The top cover of a cleaning robot frames a hinged lid, a dark top panel and the emergency stop. Heights count from the floor, lengths forward from the rear shell's foot. The cover stands on a steel plate at height 638, which holds M4 nuts 187 mm either side of the middle at length 128 and 118 mm either side at length 424. It continues a black belt that ends at 641, 483 mm wide and from length 22 to 544. Panel and lid are both 3 mm thick and must lie flush at 698. The lid is 324 mm wide, from length 101 to 365. Its two hinges have their axis at length 355 and height 686, with one leaf 152 mm from the middle on the lid and one at 177 mm on this part. Each leaf's upper face lies at height 684, and two 3.5 mm tapping screws hold it from below, 12 and 26 mm behind the axis. The stop button sits in the panel at length 400, and its 27 mm square body hangs below. A 12 mm camera looks out at the rear at height 677, behind a 60 × 28 mm window. Caretakers wipe it daily. Volume: 2,000 a year.

This is a large visible shell with many fixings, so it is one PC-ABS moulding with walls of about 3 mm. PC-ABS is tough enough for knocks in use. The sides slope inward, which sheds water and lets the part leave the mould. The lower edge stands 1 mm above the belt and about 2 mm outside it, so small errors don't show.

The top is let in by 3 mm, and panel and lid both lie in that recess. Over a flat ceiling the edge left round it would be 6 mm thick, twice the wall, and would show sink marks. So the hollow under this edge, and under the swelling at the camera, rises from height 692 to 695, leaving 3 mm above it and to the recess's side, and 3 to 4 mm to the outer face. The opening under the lid is 7 mm smaller at the sides and rear, which leaves a ledge for the lid. Near the hinges it widens to 165 mm from the middle, so that the lid's leaves pass.

A 42 mm hole clears the stop button's square body, which is at most 38 mm across its corners. Four screw wells reach down to the steel plate and carry the cover on it. Small bosses take the hinges, and the rear swells round the camera's window.

CAD program (build123d, mm):

```python
"""Rim."""

import functools
import math
from build123d import *

X, Y, Z = Vector(1, 0, 0), Vector(0, 1, 0), Vector(0, 0, 1)
SIDES = (1, -1)  # right, left
FAR = 900
WALL, SEAM = 3, 1
ROOT_R = 0.8
WAIST_Y, SIDE_CROWN, REAR_CROWN, FRONT_CROWN = 313, 6000, 1700, 720
SHEER = 5
SHELL_ROWS = ((160, 272, -5, 575, 88, 135, 0), (579, 252, 14, 553, 86, 130, SHEER), (614, 245, 20, 547, 83, 127, SHEER))
BAND_ROWS = ((440, 255, 12, 556, 86, 130, 0), (650, 241, 22, 544, 83, 127, 0))
RIM_ROWS = ((636, 243.5, 19, 547, 85, 129, 0), (654, 243, 20, 545, 84, 128, 0), (694, 217, 46, 478, 68, 75, 0), (698, 212, 52, 467, 63, 69, 0))
RIM_ROOM = ((634, 240.5, 22, 544, 82, 126, 0), (653, 240, 23, 541, 81, 125, 0), (692, 215, 48, 476, 66, 74, 0))
BAND_TOP = 641
TOP_Z = 698
VENT = (380, 614)
SONAR_X, SONAR_Z, LOW_SONAR, SMALL_SONAR, SONAR_PITCH, SONAR_HOLE = 148, 494, (212, 277), 0.5, 23, 16  # ultrasonic sensors in other parts of the robot; the low front pairs are half the size
WINDOW_Z, WINDOW_SIZE = 677, (60, 28)
BROW, BROW_ROOM = ((654, 20.6, 29), (694, 38.5, 55), (698, 44.5, 61)), ((653, 23.8, 32.5), (692, 40.8, 57.3))  # the rim swells round its window: height, y in the middle, y at the ends
EDGE_ROOM, EDGE_BROW = ((691, 213.9, 48.8, 476, 65, 73, 0), (695, 211, 53, 466, 62, 68, 0)), ((691, 42.2, 58.5), (695, 45.5, 62))  # the hollow rises under the recess's edge; these start 1 below the ceiling
POD_PINS = [(side * 39, 620) for side in SIDES]
LID_HALF, LID_Y, HINGE, HINGE_X, HINGE_SCREWS, HINGE_SEAT = 162, (101, 365), (355, 686), (152, 177), (12, 26), 684
STOP_Y = 400
PLATE_Z = 638


def paired(*points):
    """Each point and its twin on the left side."""
    return [(side * p[0], *p[1:]) for p in points for side in SIDES]


RIM_SCREWS = paired((187, 128), (118, 424))


def spot(axis, u, v, w):
    """A point from its place (u, v) across an axis and w along it."""
    return Vector(*{"X": (w, u, v), "Y": (u, w, v), "Z": (u, v, w)}[axis])


def spots(axis, points, w):
    return [spot(axis, p[0], p[1], w) for p in points]


def rect(u0, u1, v0, v1, r=0):
    return [(u0, v0, r), (u1, v0, r), (u1, v1, r), (u0, v1, r)]


def around(u, v, width, height, r=0):
    return rect(u - width / 2, u + width / 2, v - height / 2, v + height / 2, r)


def symmetric(half):
    """A whole outline from its right half."""
    return [*half, *((-p[0], *p[1:]) for p in reversed(half) if p[0])]


def corners(points, closed=True):
    """Each corner's place, radius, way in, way out, and turn (left is positive)."""
    at = [Vector(p[0], p[1]) for p in points]
    for k, p in enumerate(points):
        into, out = (at[k] - at[k - 1]).normalized(), (at[(k + 1) % len(at)] - at[k]).normalized()
        if not closed and k in (0, len(at) - 1):
            into = out = into if k else out
        yield at[k], p[2] if len(p) > 2 else 0, into, out, math.atan2(into.cross(out).Z, into.dot(out))


def shifted(points, by, closed=True):
    """The parallel line to the right, which is outside an anticlockwise outline."""
    moved = []
    for at, r, into, out, turn in corners(points, closed):
        way = (into + out).normalized()
        p = at + Vector(way.Y, -way.X) * (by / math.cos(turn / 2))
        moved.append((p.X, p.Y, r and max(r + by * math.copysign(1, turn), 0.2)))
    return moved


def outline(axis, points, w):
    """A sketch of lines and corner radii, square to an axis."""
    ends, edges = [], []
    for at, r, into, out, turn in corners(points):
        back = r * abs(math.tan(turn / 2))
        middle = at + (out - into).normalized() * (r / math.cos(turn / 2) - r) if r else at
        ends.append([spot(axis, p.X, p.Y, w) for p in (at - into * back, middle, at + out * back)])
    for arc, following in zip(ends, ends[1:] + ends[:1]):
        if (arc[0] - arc[2]).length > 1e-6:
            edges.append(Edge.make_three_point_arc(*arc))
        if (arc[2] - following[0]).length > 1e-6:
            edges.append(Edge.make_line(arc[2], following[0]))
    return Face(Wire(edges))


def prism(axis, points, start, end, grow=0):
    """An extruded outline; grow is the draft, as mm a side gained from start to end."""
    if grow:
        return Solid.make_loft([outline(axis, points, start).outer_wire(), outline(axis, shifted(points, grow), end).outer_wire()], ruled=True)
    return Solid.extrude(outline(axis, points, start), spot(axis, 0, 0, end - start))


def block(x0, x1, y0, y1, z0, z1):
    return prism("Z", rect(x0, x1, y0, y1), z0, z1)


def rod(at, way, length, d, end_d=None):
    plane = Plane(origin=at, z_dir=way)
    return Solid.make_cone(d / 2, end_d / 2, length, plane) if end_d else Solid.make_cylinder(d / 2, length, plane)


def pad(axis, points, start, end, mode=Mode.ADD):
    extrude(outline(axis, points, start), end - start, dir=spot(axis, 0, 0, 1), mode=mode)


def pocket(axis, points, start, end):
    pad(axis, points, start, end, Mode.SUBTRACT)


def cut(*solids):
    add(list(solids), mode=Mode.SUBTRACT)


def bosses(axis, points, d, start, end, end_d=None, mode=Mode.ADD):
    add([rod(p, spot(axis, 0, 0, end - start), abs(end - start), d, end_d) for p in spots(axis, points, start)], mode=mode)


def holes(axis, points, d, start=-FAR, end=FAR, end_d=None):
    bosses(axis, points, d, start, end, end_d, Mode.SUBTRACT)


def blend(piece, radius, edges=None):
    """Rounds the inside corners among these edges of a piece, or all that it has."""
    part, normals = piece.part, {edge: [] for edge in edges or piece.edges()}
    for face in part.faces():
        for edge in face.edges():
            if edge in normals:
                normals[edge].append(face.normal_at(edge @ 0.5))
    fillet([edge for edge, n in normals.items() if n[0].get_angle(n[-1]) > 20 and part.is_inside(edge @ 0.5 + (n[0] - n[-1]) / 20)], radius)


def at_level(piece, axis, *levels):
    return [edge for level in levels for edge in piece.edges().filter_by_position(axis, level - 0.01, level + 0.01)]


def facing(at, way, x_dir=None):
    """The place of a piece whose own z points that way."""
    return Plane(origin=at, x_dir=x_dir, z_dir=way).location


def meet(a, ra, b, rb):
    """The right-hand point that lies ra from a and rb from b."""
    span = (b - a).length
    along = (ra * ra - rb * rb + span * span) / (2 * span)
    way = (b - a) / span
    across = Vector(-way.Y, way.X) * math.sqrt(ra * ra - along * along)
    return max(a + way * along + across, a + way * along - across, key=lambda p: p.X)


def plan(row, inset=0):
    """One plan section: four crowned sides and four round corners, all tangent."""
    z, half, rear, front, r_rear, r_front, fall = row
    side = Vector(half - SIDE_CROWN, WAIST_Y)
    arcs, flank = [], []
    for centre, crown, radius, tip in ((Vector(0, rear + REAR_CROWN), REAR_CROWN, r_rear, rear + inset), (Vector(0, front - FRONT_CROWN), FRONT_CROWN, r_front, front - inset)):
        corner = meet(centre, crown - radius, side, SIDE_CROWN - radius)
        u, v = (corner - centre).normalized(), (corner - side).normalized()
        a, m, b = (corner + w * (radius - inset) for w in (u, (u + v).normalized(), v))
        arcs += [(a, m, b), [Vector(-p.X, p.Y) for p in (a, m, b)], (Vector(-a.X, a.Y), Vector(0, tip), a)]
        flank.append(b)
    right = (flank[0], side + (flank[0] + flank[1] - side * 2).normalized() * (SIDE_CROWN - inset), flank[1])
    loop = (arcs[2], arcs[0], right, arcs[3][::-1], arcs[5][::-1], arcs[4], [Vector(-p.X, p.Y) for p in right[::-1]], arcs[1][::-1])
    return Pos(0, 0, z) * Rot(-fall, 0, 0) * Wire([Edge.make_three_point_arc(*arc) for arc in loop])


@functools.cache
def skin(rows, inset=0):
    """The solid inside a set of plan sections, or the room so far within it."""
    return Solid.make_loft([plan(row, inset) for row in rows], ruled=True)


def on_skin(rows, x, z, end):
    """The point of the rear (end -1) or front (end 1) face at x and z, and the way that it looks."""
    return max(skin(rows).find_intersection_points(Axis((x, WAIST_Y, z), Y)), key=lambda hit: end * hit[0].Y)


@functools.cache
def sonar_places(which):
    rows, x, z, end, upright = {"rear": (SHELL_ROWS, SONAR_X, SONAR_Z, -1, False), "low": (SHELL_ROWS, *LOW_SONAR, 1, True), "high": (BAND_ROWS, 153, 614, 1, False)}[which]
    hits = [on_skin(rows, side * x, z, end) for side in SIDES]
    return [facing(at, way, way.cross(Z).cross(way) if upright else way.cross(Z)) for at, way in hits]


def sonar_holes(which, size=1):
    """Mouth, way in and diameter of the holes that are drilled for the transducers."""
    return [((place * Pos(side * size * SONAR_PITCH / 2, 0)).position, -Plane(place).z_dir, size * SONAR_HOLE) for place in sonar_places(which) for side in SIDES]


def drill(places):
    cut(*(rod(at - way, way, 8, d) for at, way, d in places))


def brow(rows):
    return Solid.make_loft([outline("Z", symmetric([(44, middle, 80), (112, ends), (112, 100)]), z).outer_wire() for z, middle, ends in rows], ruled=True)


REAR_EYE = Plane(facing(*on_skin(SHELL_ROWS, 0, SONAR_Z, -1), X))
WINDOW = Plane(facing(*brow(BROW).find_intersection_points(Axis((0, 0, WINDOW_Z), Y))[0], X)).offset(-0.8)
SONAR_DOTS = [(at, -way, 4) for at, way in (on_skin(SHELL_ROWS, x, z, 1) for x, z in paired((LOW_SONAR[0] + 0.5, LOW_SONAR[1] - 18)))]
VENTS = [Plane(at, way.cross(Z), way) for at, way in skin(BAND_ROWS).find_intersection_points(Axis((0, *VENT), X))]
DRILLED = {"rear": sonar_holes("rear") + [(REAR_EYE.origin, -REAR_EYE.z_dir, 12)], "front": sonar_holes("low", SMALL_SONAR) + SONAR_DOTS, "band": [(vent.origin, -vent.z_dir, 16) for vent in VENTS],
           "fascia": sonar_holes("high") + [(on_skin(BAND_ROWS, x, z, 1)[0], -Y, 4.2) for x, z in POD_PINS], "rim": [(WINDOW.origin, -WINDOW.z_dir, 12)]}
SHELL_HOLE = 5
PANEL_Z = TOP_Z - WALL
HATCH = symmetric([(LID_HALF - 7, LID_Y[0] + 7, 14), (LID_HALF - 7, HINGE[0] - 44), (LID_HALF + 3, HINGE[0] - 39), (LID_HALF + 3, LID_Y[1] + 6)])
HINGE_BOSSES = [paired(*((x, HINGE[0] - back) for back in HINGE_SCREWS)) for x in HINGE_X]  # on the lid, on the rim


def panel_outline(inset):
    return Face(plan((PANEL_Z, *RIM_ROWS[-1][1:]), 5 + inset))


drilled = True

with BuildPart() as rim:
    add(skin(RIM_ROWS) + brow(BROW) - block(-FAR, FAR, -FAR, FAR, 0, BAND_TOP + SEAM))
    cut(skin(RIM_ROOM) + brow(BROW_ROOM))
    blend(rim, WALL, at_level(rim, Axis.Z, RIM_ROOM[1][0], RIM_ROOM[2][0]))
    extrude(panel_outline(0), WALL, dir=Z, mode=Mode.SUBTRACT)
    pocket("Z", HATCH, PANEL_Z - WALL, TOP_Z)
    holes("Z", [(0, STOP_Y)], 42)
    recess = [WINDOW * outline("Z", around(0, 1.2 * w, WINDOW_SIZE[0] + 0.6, WINDOW_SIZE[1] + 0.6 + 2.4 * w, 3), w).outer_wire() for w in (0, 1)]
    cut(Solid.make_loft(recess, ruled=True))
    bosses("Z", RIM_SCREWS, 15, PLATE_Z, PANEL_Z - 1, 18)  # screw wells
    holes("Z", RIM_SCREWS, 10, PLATE_Z + WALL, TOP_Z, 13)
    holes("Z", RIM_SCREWS, SHELL_HOLE)
    bosses("Z", HINGE_BOSSES[1], 7, HINGE_SEAT, PANEL_Z - 1, 7.4)
    blend(rim, ROOT_R, at_level(rim, Axis.Z, PLATE_Z + WALL, RIM_ROOM[2][0]))
    holes("Z", HINGE_BOSSES[1], 2.8, HINGE_SEAT, PANEL_Z - 2, 2.6)
    bed = Solid.make_loft([plan((PANEL_Z + rise, *RIM_ROWS[-1][1:]), 5 - WALL - rise / 20) for rise in (-5, 5)], ruled=True)  # stays whole under the recess and a wall's width round it, with draft
    cut(skin(EDGE_ROOM) + brow(EDGE_BROW) - bed)  # or the edge would be 6 thick, and sink
    if drilled:
        drill(DRILLED["rim"])

result = rim.part
```
